Forty times a year, a quadcopter's arm needs a toothed piece at its root so that a rack above can swing it 72° down. From the arm's pivot axis, the rack (module 1, 20°, 11 mm wide) has its pitch line 11.5 mm up and moves 14.5 mm outward; the arm's root is a flat bar with a round end, 5.94 mm high and 10.8 mm wide, which holds the 3 mm pivot pin, has a 2 mm vertical hole 5.5 mm out and widens at 10 mm. Lugs stand 11.3 mm apart on either side, and a fixed 3 mm pin crosses between them 6.5 mm further in and 7.5 mm lower. The drive's torque is 0.74 N m; a hard landing can bring 7.5 N m.

A pitch line 11.5 mm from the axis means 23 teeth of module 1. In a hard landing one tooth takes 7.5/0.0115 = 650 N, about 180 MPa over the 11 mm face. Aluminium 6061 yields near 275, so it holds.

I hob a whole wheel on its bore, which keeps the teeth true to the axis, and then mill the underside away, since a 72° swing uses the teeth on top and on the inner side. The cut lies 5.6 mm below the axis, which leaves nearly 0.5 mm to the fixed pin when the arm is level.

The bore opens outward into a 6 mm slot, so the arm's round root slides in and centres the gear. A 2 mm cross hole takes a spring pin through both, which removes the 0.06 mm of play. In normal drive it carries 0.74/0.006 = 123 N in each shear face. The teeth slide under load, so the piece is hard anodised.

The model, in CadQuery:

```python
"""Talon gear. A hobbed wheel whose bore, opened to a slot, seats the round root of the upper talon bar."""

import math
import cadquery as cq

BAR_H = 6
TONGUE = 11
LEAD_IN = 0.3
MODULE, PRESSURE = 1, 20
PITCH, ADDENDUM, DEDENDUM = math.pi * MODULE, MODULE, 1.25 * MODULE
SECTOR_TEETH = 23
SECTOR_R = SECTOR_TEETH * MODULE / 2
GEAR_BACKLASH = 0.05
SECTOR_FRONT, SECTOR_BACK = 4.4, 5.5  # pitches from the upright tooth to where a talon's gear is cut away
SECTOR_FLAT, SECTOR_HEEL, SECTOR_JAW, SECTOR_CORNER = 5.6, 6, 8.5, 2.6  # its underside clears the lower pin
GEAR_PIN_X = 5.5
GEAR_PIN_D = 2


def polar(radius, degrees):
    return radius * math.cos(math.radians(degrees)), radius * math.sin(math.radians(degrees))


def tooth_flank(teeth):
    """Radius and half angle of an involute tooth at its base circle, pitch circle and tip."""
    pitch_r = teeth * MODULE / 2
    base_r = pitch_r * math.cos(math.radians(PRESSURE))
    involute = lambda r: math.tan(a := math.acos(base_r / r)) - a
    return [(r, math.degrees((PITCH / 2 - GEAR_BACKLASH) / (2 * pitch_r) + involute(pitch_r) - involute(r))) for r in (base_r, pitch_r, pitch_r + ADDENDUM)]


def gear_wheel(teeth):
    root_r, step = teeth * MODULE / 2 - DEDENDUM, 360 / teeth
    (base_r, base), (pitch_r, pitch), (tip_r, tip) = tooth_flank(teeth)
    outline = cq.Workplane("XY", origin=(0, 0, -TONGUE / 2)).moveTo(*polar(root_r, -base))
    for middle in (k * step for k in range(teeth)):
        outline = (
            outline.lineTo(*polar(base_r, middle - base))
            .threePointArc(polar(pitch_r, middle - pitch), polar(tip_r, middle - tip))
            .threePointArc(polar(tip_r, middle), polar(tip_r, middle + tip))
            .threePointArc(polar(pitch_r, middle + pitch), polar(base_r, middle + base))
            .lineTo(*polar(root_r, middle + base))
            .threePointArc(polar(root_r, middle + step / 2), polar(root_r, middle + step - base))
        )
    return outline.close().extrude(TONGUE)


def sector():
    """What the mill leaves of a talon's gear: the upright tooth points to +x, and a slot runs from the bore to +y."""
    step, far, half = 360 / SECTOR_TEETH, SECTOR_R + 2 * ADDENDUM, BAR_H / 2
    front, back, root = polar(far, SECTOR_FRONT * step), polar(far, -SECTOR_BACK * step), polar(SECTOR_R - DEDENDUM, -SECTOR_BACK * step)
    return (
        cq.Workplane("XY", origin=(0, 0, -TONGUE / 2))
        .moveTo(*front)
        .threePointArc((far, 0), back)
        .lineTo(*root)
        .lineTo(-SECTOR_FLAT, -SECTOR_HEEL)
        .lineTo(-SECTOR_FLAT, SECTOR_JAW)
        .lineTo(-half - LEAD_IN, SECTOR_JAW)
        .lineTo(-half, SECTOR_JAW - LEAD_IN)
        .lineTo(-half, 0)
        .threePointArc((0, -half), (half, 0))
        .lineTo(half, SECTOR_JAW + LEAD_IN)
        .close()
        .extrude(TONGUE)
        .edges("|Z")
        .edges(cq.selectors.NearestToPointSelector((*root, 0)))
        .fillet(SECTOR_CORNER)
    )


pin = (
    cq.Workplane("YZ", origin=(-SECTOR_R, GEAR_PIN_X, 0))
    .circle(GEAR_PIN_D / 2)
    .extrude(2 * SECTOR_R)
)

result = gear_wheel(SECTOR_TEETH).intersect(sector()).cut(pin)
```
